On top of a carrying robot's deck sits a hollow square frame that centres the load carriers, and it needs a base that ties its loose sheet pieces together and can be exchanged when worn. From the frame's centre, its walls' outer faces stand at 275 mm, ribs run inward from them, and an inner square of strips has its inside faces at 143.6 mm; the frame is open above, 380 mm square. The steel deck is 7.94 mm thick and has M8 threads at ±110 mm both ways, for 12 mm screws. Hard braking can push the frame sideways with 2.9 kN. People handle the piece and reach past its edges; 100 are needed a year.

All walls, ribs and strips weld to one flat square of DC01 sheet, 3.04 mm thick. It is laser-cut, which places the outline and holes in one cut.

The square is 560 mm wide, 5 mm more than the walls on every side. That ledge takes the outer weld and keeps it off the deck. The corners have a 4 mm radius and the edges are broken, because hands meet them.

Four 9 mm holes match the deck's threads. They lie 34 mm inside the inner strips, so a key reaches the screws straight down through the frame's opening. A 12 mm screw has 9 mm left below the sheet, enough to fill the deck's thread. Each carries about 0.7 kN of the sideways push.

The model, in CadQuery:

```python
"""Locator plate."""

import cadquery as cq

GAUGE_11 = 3.04
CLEAR = {3: 3.4, 4: 4.5, 5: 5.5, 6: 6.6, 8: 9, 10: 11, 12: 13.5}  # clearance holes
LOCATOR_FOOT = 550
LOCATOR_SCREW = 110

result = (
    cq.Workplane("XY")
    .rect(LOCATOR_FOOT + 10, LOCATOR_FOOT + 10)
    .extrude(GAUGE_11)
    .edges("|Z")
    .fillet(4)
    .faces(">Z")
    .workplane(origin=(0, 0, GAUGE_11))
    .rarray(2 * LOCATOR_SCREW, 2 * LOCATOR_SCREW, 2, 2)
    .hole(CLEAR[8])
)
```
